- Where two sensor leads pass from a motor's brake chamber to its encoder chamber, this part keeps brake dust out of the encoder.
- Wall: 4 mm of aluminium with a window 5.4 × 3.4, corners R1.55.
- Leads: two, 0.9 over the insulation, side by side at 1.0 pitch, through the middle of the window.
- The leads already carry a plug 4.8 wide and 2.7 high, which goes through the empty window first. This part is added afterwards, by hand, from the encoder side.
- No load but vibration; the wall reaches about 105 °C.
- 12,000 a year.

The plug is already on the leads, so nothing can be threaded over them. The grommet is therefore slit from one side to its hole, laid round the leads and pushed into the window, which also presses the slit shut. Without the slit it would be a closed ring and could not go round the leads. The slit is a plain knife cut, made after moulding, from the middle of one short side to the hole: 1.95 deep, over the whole length of 5. The cut takes no silicone away; it is drawn 0.05 wide so that it shows.

Silicone stands 105 °C and stays soft enough to fit by hand. It is cured in a shut mould, with a blade in the core forming the hole.

The block is 5.9 × 3.9, half a millimetre over the window each way, so friction alone holds it. Its hole is a slot 2.0 × 1.0 for the two 0.9 leads, and the squeeze closes the remaining play. The length of 5 fills the 4 mm wall and leaves 1 mm to grip. A 0.4 chamfer on the leading end starts it in the window.

The part in FreeCAD (millimetres):

```python
"""Lead grommet. It keeps brake dust from the encoder. A knife cut after moulding, from one short side to the hole, lets it be laid round the sensor's leads and then pushed into its window."""

import FreeCAD as App
import Part
from FreeCAD import Vector

LEAD_IN = 0.4
HEADER_R = 1.5
HEADER_PLAY = 0.1
GROMMET_WINDOW = (5.4, 3.4)
GROMMET_GRIP = 0.5
GROMMET_L = 5
SENSOR_LEAD = 0.9
PAIR_PITCH = 1
SLIT = 0.05  # a knife cut takes nothing away; it is drawn this wide to show
WINDOW_R = HEADER_R + HEADER_PLAY / 2


def grommet_hole():
    x = PAIR_PITCH / 2
    r = (SENSOR_LEAD + 0.1) / 2
    outline = Part.Wire([
        Part.LineSegment(Vector(-x, -r, 0), Vector(x, -r, 0)).toShape(),
        Part.Arc(Vector(x, -r, 0), Vector(x + r, 0, 0), Vector(x, r, 0)).toShape(),
        Part.LineSegment(Vector(x, r, 0), Vector(-x, r, 0)).toShape(),
        Part.Arc(Vector(-x, r, 0), Vector(-x - r, 0, 0), Vector(-x, -r, 0)).toShape(),
    ])
    hole = Part.Face(outline).extrude(Vector(0, 0, GROMMET_L))
    # the slit, out through one short side
    slit = Part.makeBox(GROMMET_WINDOW[0], SLIT, GROMMET_L, Vector(0, -SLIT / 2, 0))
    return hole.fuse(slit).removeSplitter()


length = GROMMET_WINDOW[0] + GROMMET_GRIP
width = GROMMET_WINDOW[1] + GROMMET_GRIP
grommet = Part.makeBox(length, width, GROMMET_L, Vector(-length / 2, -width / 2, 0))
corners = [e for e in grommet.Edges if e.BoundBox.ZLength > GROMMET_L / 2]
grommet = grommet.makeFillet(WINDOW_R + GROMMET_GRIP / 2, corners)
bottom = [e for e in grommet.Edges if e.BoundBox.ZMax < GROMMET_L / 2]
grommet = grommet.makeChamfer(LEAD_IN, bottom)
grommet = grommet.cut(grommet_hole())

result = grommet
Part.show(result)
```
